Floor of a quadcopter's body, 800 a year. Datum: middle of its top face, nose toward -y.

Corners repeat every 90°; u runs out along the diagonal, v anticlockwise. Each takes a hinge block above and a leg below: M3 screws at (112, -11), (110, 11.5), (142, 11.5), 3 mm dowel at (133, -11.5). A 5 mm hinge pin passes freely at (144, -17), a post's M3 screw at (97, 22). Each block pulls outward with 280 N.

M3 fixings in x, y, each screw with a patch that seals its thread:
- power board (±43, -59), (±43, -27)
- receiver (69, -11.5), (69, 31.5)
- avionics (±38, -13.5), (±38, 53.5); 8 W to cool through its base
- radio (-69, -35.5), (-69, 19.5)
- payload mount, below, 15 N: (0, 3.5), (±34.6, -56.5)

16 mm grommet, 1.5 mm groove, at (-18, 66); vent at (14, 68). The wall's 3.4 mm seal runs inside 91 mm flats, with corners cut off at u = 102. It leaves one flat at (108, -20.7) and steps in to (102, -14.7). From (102, 10) it steps in to (88, 17) and follows u = 88 to the next flat, so the post stays outside. Rain outside; keep it light.

The corners need a stiff plate in its own plane, and the middle only a floor. I mill it from 5 mm 6061-T6 and anodise it. Every pocket opens upward, so the router finishes it in one set-up, and 800 a year need no mould or die.

Inside the seal the plate is pocketed to 1.5 mm, which also fits the grommet's groove. A 4 mm land at full height carries the 3.4 mm seal. Round each tapped hole an 8 mm boss keeps the full 5 mm, ten turns of M3 thread. Under the avionics a 56 x 40 mm pedestal stays at full height to take its 8 W into the plate.

Four ears reach out under the hinge blocks, each pocketed to the same 1.5 mm between its screws. The hinge pin's hole is 5.5 mm, so the pin bears in the block and not here.

The model, in CadQuery:

```python
"""Chassis."""

import math
import cadquery as cq

M3_CLEAR = 3.4
CHASSIS_T = 5
CORNER_ANGLES = (225, 315, 45, 135)
BODY_HALF = 91
EAR = [(147.5, -23.5, 6), (152.5, -17, 6), (152.5, 14, 3), (147, 19, 4), (106, 19, 4)]
POST_AT = (97, 22)
BLOCK_SCREWS, BLOCK_DOWEL = [(112, -11), (110, 11.5), (142, 11.5)], (133, -11.5)
FOLD_AT = (144, -17)
PIN_CLEAR = 5.5
SHELL_CORNER = [(102, -14.7), (102, 10), (88, 17)]
GASKET_W = 3.4
FLOOR_T = 1.5
POWER_AT = (0, -43)
POWER_SCREWS = [(-43, -16), (43, -16), (-43, 16), (43, 16)]
RECEIVER_AT = (69, 10)
RECEIVER_SCREWS = [(0, -21.5), (0, 21.5)]
AVIONICS_AT = (0, 20)
AVIONICS_SCREWS = [(-38, -33.5), (38, -33.5), (-38, 33.5), (38, 33.5)]
RADIO_AT = (-69, -8)
RADIO_SCREWS = [(0, -27.5), (0, 27.5)]
PEDESTAL = (-28, 28, -4, 36)
LEAD_HOLE, LEAD_D, VENT_HOLE = (-18, 66), 16, (14, 68)
ISOLATOR_AT = (0, -36.5)
STAR_ANGLES = (90, 210, 330)
STAR_SCREW_R = 40


def polar(r, angle, at=(0, 0)):
    return at[0] + r * math.cos(math.radians(angle)), at[1] + r * math.sin(math.radians(angle))


def turned(point, angle):
    """A point of the plan turned about the origin; a corner radius after x and y stays."""
    c, s = math.cos(math.radians(angle)), math.sin(math.radians(angle))
    return (point[0] * c - point[1] * s, point[0] * s + point[1] * c, *point[2:])


def all_corners(points):
    return [turned(p, angle) for angle in CORNER_ANGLES for p in points]


def shifted(points, by):
    return [(p[0] + by[0], p[1] + by[1]) for p in points]


def inset(points, by):
    """An anticlockwise polygon with every side moved inward."""
    moved = []
    for a, b, c in zip(points[-1:] + points, points, points[1:] + points[:1]):
        n, m = (cq.Vector(p[1] - q[1], q[0] - p[0]).normalized() for p, q in ((a, b), (b, c)))
        way = (n + m) * (by / (1 + n.dot(m)))
        moved.append((b[0] + way.x, b[1] + way.y))
    return moved


def outline(points, r=0):
    """A polygon with its corners rounded by r, or by a third number in the point."""
    corners = []
    for a, b, c in zip(points[-1:] + points, points, points[1:] + points[:1]):
        at, radius = cq.Vector(*b[:2]), b[2] if len(b) > 2 else r
        back, ahead = ((cq.Vector(*p[:2]) - at).normalized() for p in (a, c))
        half = back.getAngle(ahead) / 2
        run, rise = radius / math.tan(half), radius / math.sin(half) - radius
        corners.append((at + back * run, at + (back + ahead).normalized() * rise, at + ahead * run))
    first = corners[0][-1]
    profile = cq.Workplane("XY").moveTo(first.x, first.y)
    for start, middle, end in corners[1:] + corners[:1]:
        profile = profile.lineTo(start.x, start.y).threePointArc(middle, end)
    return profile.close()


def slab(x0, x1, y0, y1, depth, r):
    """A block with rounded upright edges."""
    return (
        cq.Workplane("XY")
        .moveTo((x0 + x1) / 2, (y0 + y1) / 2)
        .rect(x1 - x0, y1 - y0)
        .extrude(depth)
        .edges("|Z")
        .fillet(r)
    )


def ear_points(half):
    """The plate's outline: four sides and four ears."""
    reach = half * math.sqrt(2)
    return all_corners([(reach + EAR[0][1], EAR[0][1], 4), *EAR, (reach - 28.5, 28.5, 4)])


def shell_points():
    reach = BODY_HALF * math.sqrt(2)
    return all_corners([(108, 108 - reach), *SHELL_CORNER, (SHELL_CORNER[-1][0], reach - SHELL_CORNER[-1][0])])


STAR_SCREWS = [polar(STAR_SCREW_R, a, ISOLATOR_AT) for a in STAR_ANGLES]
BOARD_SCREWS = shifted(POWER_SCREWS, POWER_AT) + shifted(RECEIVER_SCREWS, RECEIVER_AT)
MODULE_SCREWS = shifted(AVIONICS_SCREWS, AVIONICS_AT) + shifted(RADIO_SCREWS, RADIO_AT)
CHASSIS_TAPS = BOARD_SCREWS + MODULE_SCREWS + STAR_SCREWS


def floor_pocket(depth):
    """The floor inside the gasket, less the bosses and the pedestal that cools the avionics."""
    near = [(a, b) for a in CHASSIS_TAPS for b in CHASSIS_TAPS if a < b and math.dist(a, b) < 15]
    pocket = outline(inset(shell_points(), GASKET_W + 0.6), 3.5).extrude(depth)
    pocket = pocket.cut(cq.Workplane("XY").pushPoints(CHASSIS_TAPS).circle(8 / 2).extrude(depth))
    for a, b in near:
        web = (
            cq.Workplane("XY")
            .pushPoints([((a[0] + b[0]) / 2, (a[1] + b[1]) / 2)])
            .slot2D(math.dist(a, b) + 8, 8, math.degrees(math.atan2(b[1] - a[1], b[0] - a[0])))
            .extrude(depth)
        )
        pocket = pocket.cut(web)
    return pocket.cut(slab(*PEDESTAL, depth, 4))


chassis = outline(ear_points(BODY_HALF)).extrude(-CHASSIS_T)
chassis = chassis.cut(floor_pocket(FLOOR_T - CHASSIS_T))

# a pocket in each ear
ear_pocket = slab(118, 136, -7, 7, FLOOR_T - CHASSIS_T, 4)
for angle in CORNER_ANGLES:
    chassis = chassis.cut(ear_pocket.rotate((0, 0, 0), (0, 0, 1), angle))

for d, spots in (
    (M3_CLEAR, all_corners(BLOCK_SCREWS + [POST_AT])),
    (3, all_corners([BLOCK_DOWEL]) + CHASSIS_TAPS),
    (PIN_CLEAR, all_corners([FOLD_AT])),
    (LEAD_D, [LEAD_HOLE]),
    (M3_CLEAR, [VENT_HOLE]),
):
    chassis = chassis.cut(cq.Workplane("XY").pushPoints(spots).circle(d / 2).extrude(-CHASSIS_T))

result = chassis
```
